Design the gear that drives a gantry loader's carriage along a straight-toothed rack of module 2 and 20 degrees, 23.8 mm wide, whose far edge lies 37 mm beyond the shaft's shoulder. It fits a reducer shaft 20 mm in diameter, with 35 mm free beyond its shoulder and a 6 mm key, 32 mm long with round ends. The shaft gives 34.2 N m at peak and turns at 1,000 rpm at most. The carriage must reach 2 m/s and be pushed with at least 1,500 N at peak. The shaft's distance from the rack can be set to suit the gear. An oil brush wets the rack; chips and coolant mist are about. Sixty gears are needed a year.

Speed and force bracket the diameter. Reaching 2 m/s at 1,000 rpm needs at least 38.2 mm, and 1,500 N from 34.2 N m allows at most 45.6 mm. Twenty-two teeth give 44 mm: 868 rpm at full speed and 1,555 N at peak.

The gear is C45, turned, broached and hobbed. The teeth are induction-hardened and the bore is ground afterwards. With 21.8 mm of the 24 mm face in mesh, tooth bending is 1,555 / (21.8 x 2 x 0.33) = 108 MPa.

The hub brings the length to 35 mm, so the gear uses the whole free shaft. At 36 mm diameter it leaves 5.2 mm over the keyway for an M5 set screw, which bears on the key and stops the gear sliding off.

The teeth are thinned by 0.1 mm for backlash. A 0.5 mm lead-in at the hub end starts the bore on the shaft.

The part in CadQuery (millimetres):

```python
"""X pinion; z = 0 is its toothed end, and the hub's end at z = 35 lies against the shaft's shoulder."""

import math
import cadquery as cq

LEAD_IN = 0.5
MODULE, TEETH, PRESSURE_ANGLE, BACKLASH = 2, 22, 20, 0.1  # straight teeth
TOOTH_PITCH, PINION_R = math.pi * MODULE, MODULE * TEETH / 2
X_PINION = dict(bore=20, face=24, length=35, hub=36, key=6, keyway=12.8)
SET_SCREW_AT = 5.5


def tooth_outline():
    """Involute teeth, the first one on +x."""
    # The hob rounds the roots and the broach the keyway's corners; both are drawn sharp
    alpha = math.radians(PRESSURE_ANGLE)
    base, root, tip = PINION_R * math.cos(alpha), PINION_R - 1.25 * MODULE, PINION_R + MODULE

    def point(r, tooth, side):
        roll = math.acos(min(base / r, 1))
        half = (TOOTH_PITCH / 2 - BACKLASH) / (2 * PINION_R) + math.tan(alpha) - alpha - math.tan(roll) + roll
        a = 2 * math.pi * tooth / TEETH + side * half
        return r * math.cos(a), r * math.sin(a)

    radii = [base + (tip - base) * (k / 4) ** 2 for k in range(5)]
    outline = cq.Workplane("XY").moveTo(*point(root, 0, -1))
    for k in range(TEETH):
        outline = (
            outline.lineTo(*point(base, k, -1))
            .spline([point(r, k, -1) for r in radii[1:]], includeCurrent=True)
            .threePointArc(point(tip, k, 0), point(tip, k, 1))
            .spline([point(r, k, 1) for r in radii[-2::-1]], includeCurrent=True)
            .lineTo(*point(root, k, 1))
            .threePointArc(point(root, k + 0.5, 0), point(root, k + 1, -1))
        )
    return outline.close()


def pinion(bore, face, length, hub, key, keyway):
    wheel = (
        tooth_outline()
        .extrude(face)
        .faces(">Z")
        .workplane(origin=(0, 0, 0))
        .circle(hub / 2)
        .extrude(length - face)
    )
    # An H7 bore with its lead-in
    wheel = wheel.faces(">Z").workplane(origin=(0, 0, 0)).cskHole(bore, bore + 2 * LEAD_IN, 90)
    wheel = wheel.cut(cq.Workplane("XY").box(keyway, key, length, centered=(False, True, False)))
    set_screw = (  # set screw on the key; at the thread's major diameter, tapped through
        cq.Workplane("YZ", origin=(keyway, 0, face + SET_SCREW_AT))
        .circle(5 / 2)
        .extrude(hub / 2 - keyway)
    )
    return wheel.cut(set_screw)


result = pinion(**X_PINION)
```
